- Underside of a prosthetic palm. The wearer pushes on it to close the hand, and it carries the thumb. 30 a year; sweat.
- Datum: wrist axis, X to the fingers, Y to the thumb, Z up; mm.
- Upper shell: rim at z −7.5, x 16 to 74, half width 38 narrowing to 36.4. Screws 2.5 × 16, countersunk, at (21.5, −34.5), (36, ±34.5), (27.5, 34.5), (70, ±32.8).
- Foam pad: underside R86 about X, lowest at z −13.8, up to x 50.5, with 4.5 holes over this part's vents.
- Forearm arms swing round the datum with R7.5.
- Thumb pivot (13.5, 43, −17.3). Open, the thumb is turned 70° from X toward Y, then rolled 57° about its length, its back toward the wrist, then drooped 8° about its pivot: it points 63° from X and 4° down. Tongue 8.8 wide, R7, its upper half with a square shoulder 7.5 behind the pivot; beside it the link's shoulders stand 7.5 ahead of the pivot and lean back 10°; swing 60°; post 5 × 15, heads 9.5.
- Thumb cord, 1 thick, from (16.5, 34.5, 14.5), passes under the pivot. Elastic, 2 thick, 4.8 over it, is knotted in this part.
- Loads: 200 N on the pad, 60 N on one spot, 30 N sideways on the thumb 58 from its pivot.

The thumb's pivot lies below the rim, so its boss is part of this plate. Printed on its rim with belly and boss upward, in solid ABS, it needs support mainly under the trough. The thumb's pivot is drilled afterwards.

The pad's seat is a trough open toward the wrist. Under its middle the plate is 4.4 mm thick at the wrist end and a little over 2 mm at its thinnest, and it thickens toward the sides. The six screws pass through 3 mm lands. As drawn, the outer rims of their heads stand about 1 mm out of the round edge, where they can catch. Before it is made, the lands must be cut to 2 mm, with screws 2.5 × 12; that brings the heads flush within 0.3 mm. The depth given to CounterSinkHole must then be 4 mm, not the land's 2, or about 1 mm of the belly is left across the way in of the four rear heads.

The boss is a 12.5 mm radius ball tapering to 10 mm round the pivot. The thumb's side load is 30 × 58 = 1.7 N m, so a 3 mm radius blends the boss into the plate. Its slot is 9.6 mm wide; the rear wall stops the thumb open, and the floor stops it closed. Two countersunk holes let the cord and elastic be threaded from outside.

Rows of 3 mm holes, and three larger ones in front, let the skin breathe.

The model, in CadQuery:

```python
"""Palm plate. The underside of the palm. The thumb's boss lies below the rim, and is printed with it, so that both halves lie flat on the bed"""

import math
import cadquery as cq

THUMB_AT = (13.5, 43, -17.3)  # in the boss at the heel of the hand
THUMB_SPREAD, THUMB_ROLL, THUMB_DROOP = 70, 57, 8  # open, the thumb stands out sideways; it is rolled so that it closes forward, down and inward
KNUCKLE_TRAVEL = 100
THUMB_TRAVEL = 60
THUMB_BORE_D = 5.1
HEAD_D = 9.5
HEAD_H = 1.6
HEAD_SEAT_D = 10
DIGIT_POST_L = 15
END_PLAY = 0.4  # a barrel is longer than its stack, so tightening cannot clamp a joint
SIDE_PLAY, SWING_PLAY, LEAD_IN = 0.4, 0.5, 0.4
CHANNEL_D = 2.2
ELASTIC_WAY_D = 2.4
KNOT_D = 4.5
KNOT_POCKET_D = 5
ELASTIC_MOUTH_D = 3.2
ELASTIC_Z = 4.8
LIP_R = 2.5  # LIP_R is the lip over which the tendon bends behind the thumb's pivot
FINGER_R = 7
THUMB_TONGUE_W = 8.8
LUG_R = FINGER_R + SWING_PLAY
STOP_FROM = 2.5
SHOULDER_LEAN = KNUCKLE_TRAVEL - 90
RIM_Z = -LUG_R
EDGE_R = 1.5
EAR_OUT = 42
THUMB_KNOT_X = -12.5  # behind the pivot
SOCKET_LIP = (-11, -5.1)
THUMB_WAY, THUMB_BEND_R = [(9.5, 32.8, 19.5), (16.5, 34.5, 14.5)], 5  # the thumb's tendon enters lower, and so is drawn less far
BOSS_AT, BOSS_R, BOSS_NOSE_R, BOSS_BACK_RELIEF = (11, 32, -13), 12.5, 10, 68
BOSS_ROOT_R = 3  # it blends into the plate, which takes every knock on the thumb
BOSS_HEAD_WAY_D, BOSS_KNOT_ROLL = 12.5, -30  # the knot's pocket opens away from the rim
BOSS_HOLES = {"tendon": ((18.4, 27.2, -21.8), 4, 1.2), "elastic": ((11.5, 20.6, -18), 3, 0.6)}  # through which each cord is threaded: (mouth, bore, depth of its countersink)
PLATE_ROWS = [(16, 38, -18.2, 1.9), (27, 38.3, -17.7, 1.9), (39, 38, -16.9, 1.95), (50, 37.6, -16.2, 2.05), (59, 37.2, -15, 2.3), (67, 36.8, -12.8, 3.2), (74, 36.4, -10, 4)]
PLATE_REAR = PLATE_ROWS[0][0]
DISH_X, DISH_R, DISH_END_R, DISH_DEPTH, DISH_EDGE_R = 50.5, 86, 28, 6.3, 1.2  # a trough, open toward the wrist, that rises from DISH_X on
VENT_D, VENT_PITCH, VENT_FROM, VENT_ROWS = 3, 9, 23, (5, 6, 5, 6, 5)  # holes in each row
FRONT_VENT_D, FRONT_VENT_PITCH, FRONT_VENT_X, FRONT_VENTS = 5.5, 12, 62, 3
PLATE_REAR_SCREWS = [(x, side * 34.5) for side, places in ((-1, (21.5, 36)), (1, (27.5, 36))) for x in places]  # beside the heel of the hand, and clear of the thumb's boss
PLATE_FRONT_SCREWS = [(70, side * 32.8) for side in (-1, 1)]
PLATE_SCREWS = PLATE_REAR_SCREWS + PLATE_FRONT_SCREWS
PLATE_LAND_T = 3
PLATE_SCREW_D = 2.5
PLATE_HOLE_D = 2.8
SKIN_EDGE_R = 0.8
THUMB_FORK = (
    cq.Location(THUMB_AT)
    * cq.Location((0, 0, 0), (0, 0, 1), THUMB_SPREAD)
    * cq.Location((0, 0, 0), (1, 0, 0), -THUMB_ROLL)
    * cq.Location((0, 0, 0), (0, 1, 0), THUMB_DROOP)
)


def polar(radius, angle):
    return cq.Vector(radius * math.cos(math.radians(angle)), radius * math.sin(math.radians(angle)))


def at_thumb(tool):
    """A body drawn about the origin, moved to the thumb's pivot."""
    return cq.Workplane(obj=tool.val().moved(THUMB_FORK))


def thumb_point(x, z):
    """A point in the middle plane of the thumb, given from its pivot."""
    return cq.Vector((THUMB_FORK * cq.Location((x, 0, z))).toTuple()[0])


def arch_points(half, base, top, fullness, count=14):
    """Points of half a superellipse, from one foot over the top to the other."""
    points = []
    for k in range(count + 1):
        c, s = math.cos(k * math.pi / count), math.sin(k * math.pi / count)
        r = (abs(c) ** fullness + abs(s) ** fullness) ** (-1 / fullness)
        points.append((half * r * c, base + (top - base) * r * s))
    return points


def dome(rows, base):
    """A smooth solid through arches that spring from the level base."""
    arches = []
    for x, half, top, fullness in rows:
        points = arch_points(half, base, top, fullness)
        arch = cq.Workplane("YZ", origin=(x, 0, 0)).spline(points, parameters=list(range(len(points)))).close()
        arches.append(arch.val())
    return cq.Workplane(obj=cq.Solid.makeLoft(arches))


def pivot_bore(post_l, d):
    """The bore along Y for a binding post, with a seat for each head and a lead-in under it."""
    seat = (post_l - END_PLAY) / 2
    half = [(d / 2, seat - LEAD_IN), (d / 2 + LEAD_IN, seat), (HEAD_SEAT_D / 2, seat), (HEAD_SEAT_D / 2, seat + 6), (0, seat + 6)]
    return cq.Workplane("XY").polyline([(r, -y) for r, y in half[::-1]] + half).close().revolve(360, (0, 0), (0, 1))


def elastic_anchor(roll):
    """The elastic's way from the rear wall of a socket, and the pocket for its knot."""
    knot = (THUMB_KNOT_X, 0, ELASTIC_Z)
    pocket = (
        cq.Workplane(cq.Plane((0, 0, -KNOT_POCKET_D / 2), (0, 1, 0), (0, 0, 1)))
        .circle(KNOT_POCKET_D / 2)
        .extrude(2 * KNOT_POCKET_D)
        .edges("<Z")
        .fillet(KNOT_D / 2)
        .rotate((0, 0, 0), (1, 0, 0), roll)
        .translate(knot)
    )
    return (
        cq.Workplane(cq.Plane(knot, (0, 1, -1), (1, 0, 0)))
        .circle(ELASTIC_WAY_D / 2)
        .extrude(-THUMB_KNOT_X)
        .union(pocket)
        .union(cq.Workplane("XY", origin=(-LUG_R, 0, ELASTIC_Z)).sphere(ELASTIC_MOUTH_D / 2))
    )


def tendon_way():
    """The room for the thumb's tendon, which enters this part as a short bore."""
    lip, end = [thumb_point(x, SOCKET_LIP[1]) for x in (SOCKET_LIP[0], -FINGER_R)]
    corners = [*[cq.Vector(point) for point in THUMB_WAY], lip, end]
    path, here = [], corners[0]
    for before, corner, after, radius in zip(corners, corners[1:], corners[2:], (THUMB_BEND_R, LIP_R + CHANNEL_D / 2)):
        into, out = (corner - before).normalized(), (after - corner).normalized()
        lead = radius * math.tan(into.getAngle(out) / 2)
        start, stop = corner - into * lead, corner + out * lead
        path += [cq.Edge.makeLine(here, start), cq.Edge.makeTangentArc(start, into, stop)]
        here = stop
    path.append(cq.Edge.makeLine(here, corners[-1]))
    ahead = corners[1] - corners[0]
    across = cq.Vector(0, 0, 1).cross(ahead)
    return (
        cq.Workplane(cq.Plane(corners[0], across, ahead))
        .circle(CHANNEL_D / 2)
        .sweep(cq.Workplane(obj=cq.Wire.assembleEdges(path)))
    )


def thumb_boss():
    """The round boss for the thumb. Its nose is cut back for the link's shoulders, and the flat under it stops them closed."""
    toward = cq.Vector(THUMB_AT) - cq.Vector(BOSS_AT)
    flank = math.degrees(math.acos((BOSS_R - BOSS_NOSE_R) / toward.Length))
    nose, ball = cq.Vector(toward.Length, 0), polar(BOSS_R, flank)
    boss = (
        cq.Workplane(cq.Plane(cq.Vector(BOSS_AT), toward, toward.cross(cq.Vector(0, 0, 1))))
        .moveTo(toward.Length + BOSS_NOSE_R, 0)
        .threePointArc(nose + polar(BOSS_NOSE_R, flank / 2), nose + polar(BOSS_NOSE_R, flank))
        .lineTo(ball.x, ball.y)
        .threePointArc(polar(BOSS_R, 90 + flank / 2), (-BOSS_R, 0))
        .close()
        .revolve(360, (0, 0), (1, 0))
    )
    closed = SHOULDER_LEAN - THUMB_TRAVEL
    start, middle, end = [polar(LUG_R, angle) for angle in (closed, (closed + BOSS_BACK_RELIEF) / 2, BOSS_BACK_RELIEF)]
    cheek = (
        cq.Workplane("XZ")
        .moveTo(start.x, start.y)
        .threePointArc(middle, end)
        .polyline(
            [end + polar(2 * BOSS_R, BOSS_BACK_RELIEF + 90), middle * 4, start - polar(2 * BOSS_R, closed + 90)],
            includeCurrent=True,
        )
        .close()
        .extrude(2 * BOSS_R, both=True)
    )
    return boss.cut(at_thumb(cheek)).faces("%PLANE or %CYLINDER").edges("not %LINE").fillet(SKIN_EDGE_R)


def thumb_socket():
    """The slot in the boss for the link's tongue, with the tendon's mouth, the elastic's anchor and a threading hole to each."""
    x, z = SOCKET_LIP
    floor_end, down = polar(LUG_R, 270 - THUMB_TRAVEL), polar(1, 360 - THUMB_TRAVEL)
    land = floor_end * (FINGER_R / LUG_R) + down * STOP_FROM  # closed, the tongue's belly bears from here on
    slot = (
        cq.Workplane("XZ")
        .moveTo(-LUG_R, 0)
        .threePointArc(polar(LUG_R, 225 - THUMB_TRAVEL / 2), floor_end)
        .polyline([land, land + down * (2 * LUG_R), (2 * LUG_R, 2 * LUG_R), (-LUG_R, 2 * LUG_R)], includeCurrent=True)
        .close()
        .extrude(THUMB_TONGUE_W / 2 + SIDE_PLAY, both=True)
    )
    mouth = (
        cq.Workplane("XZ")
        .polyline([(x, z + 0.3), (x, z - CHANNEL_D), (x / 2, z - 2 * CHANNEL_D), (x / 2, -2 * BOSS_R), (0, -2 * BOSS_R), (0, z + 0.3)])
        .close()
        .extrude((CHANNEL_D + 1) / 2, both=True)
    )
    # the cheeks end level with the link's back
    back = cq.Workplane("XY", origin=(-LUG_R, 0, LUG_R)).box(3 * LUG_R, 2 * BOSS_R, BOSS_R, centered=(False, True, False))
    room = at_thumb(slot.union(mouth).union(back).union(elastic_anchor(BOSS_KNOT_ROLL)))

    ends = {"tendon": thumb_point(x, z), "elastic": thumb_point(THUMB_KNOT_X, ELASTIC_Z)}
    for cord, (place, d, sink) in BOSS_HOLES.items():
        outside = cq.Vector(place)
        inward = ends[cord] - outside
        room = room.union(cq.Solid.makeCylinder(d / 2, inward.Length, outside, inward))
        room = room.union(cq.Solid.makeCone(1.5 * d, d / 2, d, outside + inward.normalized() * (sink - d), inward))

    head = DIGIT_POST_L / 2
    head_way = [
        (0, head),
        (HEAD_D / 2, head),
        (BOSS_HEAD_WAY_D / 2, head + HEAD_H),
        (BOSS_HEAD_WAY_D / 2, head + HEAD_H + BOSS_NOSE_R),
        (0, head + HEAD_H + BOSS_NOSE_R),
    ]
    for side in (-1, 1):  # a flared way in for each head
        way = cq.Workplane("XY").polyline([(r, side * y) for r, y in head_way]).close().revolve(360, (0, 0), (0, 1))
        room = room.union(at_thumb(way))
    return room


def plate_vents():
    row = VENT_PITCH * math.sin(math.radians(60))
    return [(VENT_FROM + i * row, (j - (count - 1) / 2) * VENT_PITCH) for i, count in enumerate(VENT_ROWS) for j in range(count)]


above_rim = cq.Workplane("XY", origin=(0, 0, RIM_Z)).rect(200, 200).extrude(50)
belly = (
    dome(PLATE_ROWS, RIM_Z + 0.5)
    .cut(above_rim)
    .faces("<X")
    .edges("<Z")
    .fillet(EDGE_R)
    .faces(">X")
    .edges("<Z")
    .fillet(SKIN_EDGE_R)
)
boss = thumb_boss()
skins = [body.shells().val() for body in (belly, boss)]


def at_boss_root(edge):
    """Whether an edge below the rim lies where the boss meets the belly."""
    middle = edge.positionAt(0.5)
    vertex = cq.Vertex.makeVertex(middle.x, middle.y, middle.z)
    return middle.z < RIM_Z - 0.1 and all(vertex.distance(skin) < 0.01 for skin in skins)


plate = belly.union(boss).edges().filter(at_boss_root).fillet(BOSS_ROOT_R).cut(above_rim)

# dished for the heel of the hand; the edge by the skin is rounded
dish = (
    cq.Workplane("XZ", origin=(0, 0, RIM_Z + DISH_R - DISH_DEPTH))
    .moveTo(-PLATE_REAR, 0)
    .lineTo(-PLATE_REAR, DISH_R + DISH_EDGE_R + 0.2)
    .lineTo(PLATE_REAR, DISH_R + DISH_EDGE_R + 0.2)
    .lineTo(PLATE_REAR, DISH_R + DISH_EDGE_R)
    .tangentArcPoint((PLATE_REAR + DISH_EDGE_R, DISH_R), relative=False)
    .lineTo(DISH_X, DISH_R)
    .tangentArcPoint((DISH_X + DISH_END_R, DISH_R - DISH_END_R), relative=False)
    .lineTo(DISH_X + DISH_END_R, 0)
    .close()
    .revolve(360, (0, 0), (1, 0))
)
plate = plate.cut(dish)
plate = plate.cut(cq.Workplane("XZ").circle(LUG_R + 2 * SWING_PLAY).extrude(2 * EAR_OUT, both=True))  # clear of the forearm's arms

for room in (thumb_socket(), tendon_way(), at_thumb(pivot_bore(DIGIT_POST_L, THUMB_BORE_D))):
    plate = plate.cut(room)

plate = plate.cut(cq.Workplane("XY").pushPoints(plate_vents()).circle(VENT_D / 2).extrude(-40))
plate = plate.cut(
    cq.Workplane("XY", origin=(FRONT_VENT_X, 0, 0))
    .rarray(FRONT_VENT_PITCH, FRONT_VENT_PITCH, 1, FRONT_VENTS)
    .circle(FRONT_VENT_D / 2)
    .extrude(-40)
)

# the heads are partly sunk in the round edge
screw = (
    cq.Workplane("XZ", origin=(0, 0, RIM_Z - PLATE_LAND_T))
    .polyline(
        [
            (0, -PLATE_LAND_T),
            (PLATE_SCREW_D, -PLATE_LAND_T),
            (PLATE_SCREW_D, 0),
            (PLATE_HOLE_D / 2, PLATE_SCREW_D - PLATE_HOLE_D / 2),
            (PLATE_HOLE_D / 2, PLATE_LAND_T + 1),
            (0, PLATE_LAND_T + 1),
        ]
    )
    .close()
    .revolve(360, (0, 0), (0, 1))
)
for x, y in PLATE_SCREWS:
    plate = plate.cut(screw.translate((x, y, 0)))

result = plate
```
